The keypad of an outdoor instrument has 24 keys. This part forms them and keeps water off the switches.

Places (x, y) in mm; heights from the bezel's inner face.
- Bezel: 2.2 thick, 2.8 round the arrows. Windows:
  - 7.3 round: x 56, 67.7, 79.4 at y 40 and 30.4; also (56, -15.4).
  - 7.7 round: same x, at y 21.4, 12.2, 3, -6.2.
  - 10.5 × 9.5 at (56, -34.7).
  - Four arrows round (73, -23): 4.9 wide at 4.05 out, 10.9 wide at 8.65, then to a point at 10.45, before their corners are rounded by 0.8, 1.2 and, at the point, 6.
  - 2 round at (56, -24), for the microphone.
- Board: face at -4.8, x 46.5 to 88, y -42 to 45.8, corner cut from (80.5, -42) to (88, -32.5). Switches 1.6 high: one behind each window, the arrows' 6.8 out.
- Bosses, 4.5 across: (73.6, 35.2), (61.8, 16.8), (73.6, -1.6), (67, -36.5).
- Gloved use, IP65, -20 °C.
- 3,000 a year.

Twenty-four loose keys would need 24 seals. One sheet of silicone does both jobs, and it stays soft at -20 °C. It is compression moulded.

A 0.6 mm web lies against the bezel's inner face, thin enough to flex under a finger. It also closes the microphone's hole. That keeps water out but dulls the sound, so speech must be tried through it before the mould is cut. A skirt 1.4 mm thick runs round the edge. It is 5.3 mm high in a 4.8 mm space, so fastening the board squeezes it by 0.5 mm and closes the switches in. At the four bosses the holes are 4.1 mm, so the rubber grips the 4.5 mm posts and seals there too.

The keys are 0.25 mm smaller than their windows all round and taper by 2 degrees, so they don't stick. The arrows' corners are placed so that the slanting sides keep this gap too. Corners simply moved in by 0.25 mm along x and y would narrow it there to 0.16 mm. The keys rise 3.8 mm, which leaves 1.6 above the bezel, or 1 at the arrows, for a gloved finger, with rounded edges.

Behind each key a 2.8 mm plunger ends 0.25 mm short of its switch. The squeeze at assembly therefore can't hold a key down.

The model, in CadQuery:

```python
"""Key mat. The bezel's inner face lies at z = -1.4, and the keys point up."""

import math
import cadquery as cq


def sin(degrees):
    return math.sin(math.radians(degrees))


def cos(degrees):
    return math.cos(math.radians(degrees))


def around(radius, count, start=0):
    """Places evenly spaced on a circle."""
    return [(radius * cos(start + k * 360 / count), radius * sin(start + k * 360 / count)) for k in range(count)]


PANEL_WALL = 2.2
KEYPAD_RISE = 0.8
KEY_COLUMNS, SMALL_ROWS, LARGE_ROWS = (56, 67.7, 79.4), (40, 30.4), (21.4, 12.2, 3, -6.2)
SMALL_KEYS = [(u, v) for v in SMALL_ROWS for u in KEY_COLUMNS] + [(KEY_COLUMNS[0], -15.4)]
LARGE_KEYS = [(u, v) for v in LARGE_ROWS for u in KEY_COLUMNS]
ENTER_KEY = (KEY_COLUMNS[0], -34.7)
ARROW_PAD = (73, -23)
ARROW_KEYS = [(ARROW_PAD[0] + u, ARROW_PAD[1] + v) for u, v in around(6.8, 4)]
KEYS = [*SMALL_KEYS, *LARGE_KEYS, ENTER_KEY, *ARROW_KEYS]
KEYPAD_W, KEYPAD_SCREWS = -6.2, [(73.6, 35.2), (61.8, 16.8), (73.6, -1.6), (67, -36.5)]
KEY_WEB, MAT_SQUEEZE, SWITCH_HEIGHT, KEY_GAP = 0.6, 0.5, 1.6, 0.25


def keypad_block(inset, z, height):
    left, right, low, high = 46.5 + inset, 88 - inset, -42 + inset, 45.8 - inset
    return (
        cq.Workplane("XY", origin=(0, 0, z))
        .polyline([(left, low), (80.5 - inset, low), (right, -32.5 + inset), (right, high), (left, high)])
        .close()
        .extrude(height)
        .edges("|Z")
        .fillet(1.5)
    )


top, foot, plunger = KEYPAD_RISE - PANEL_WALL, KEYPAD_W - MAT_SQUEEZE, KEYPAD_W + SWITCH_HEIGHT + KEY_GAP
key_height = PANEL_WALL + 1.6
face = cq.Workplane("XY", origin=(0, 0, top))

enter_key = cq.Sketch().rect(10, 9).vertices().fillet(2.6).reset().moved(cq.Location((*ENTER_KEY, 0)))
arrow = (
    cq.Sketch()
    .polygon([(4.3, -2.3), (8.5, -5.05), (10.2, 0), (8.5, 5.05), (4.3, 2.3), (4.3, -2.3)])
    .vertices(">X")
    .fillet(6)
    .reset()
    .vertices(">Y or <Y")
    .fillet(1.2)
    .reset()
    .vertices("<X")
    .fillet(0.8)
    .reset()
)
arrows = [arrow.moved(cq.Location((*ARROW_PAD, 0), (0, 0, 1), 90 * k)) for k in range(4)]

plungers = cq.Workplane("XY", origin=(0, 0, plunger)).pushPoints(KEYS).circle(1.4).extrude(top - plunger, taper=-3)
small_keys = face.pushPoints(SMALL_KEYS).circle(3.4).extrude(key_height, taper=2)
large_keys = face.pushPoints(LARGE_KEYS).circle(3.6).extrude(key_height, taper=2)
shaped_keys = face.placeSketch(enter_key, *arrows).extrude(key_height, taper=2)
screw_holes = face.pushPoints(KEYPAD_SCREWS).circle(4.1 / 2).extrude(-KEY_WEB)  # they grip the bezel's bosses

mat = (
    keypad_block(0.4, foot, top - foot)
    .cut(keypad_block(1.8, foot, top - KEY_WEB - foot))
    .union(plungers)
    .union(small_keys)
    .union(large_keys)
    .union(shaped_keys)
    .faces(">Z")
    .edges()
    .fillet(0.6)
    .cut(screw_holes)
)

result = mat
```
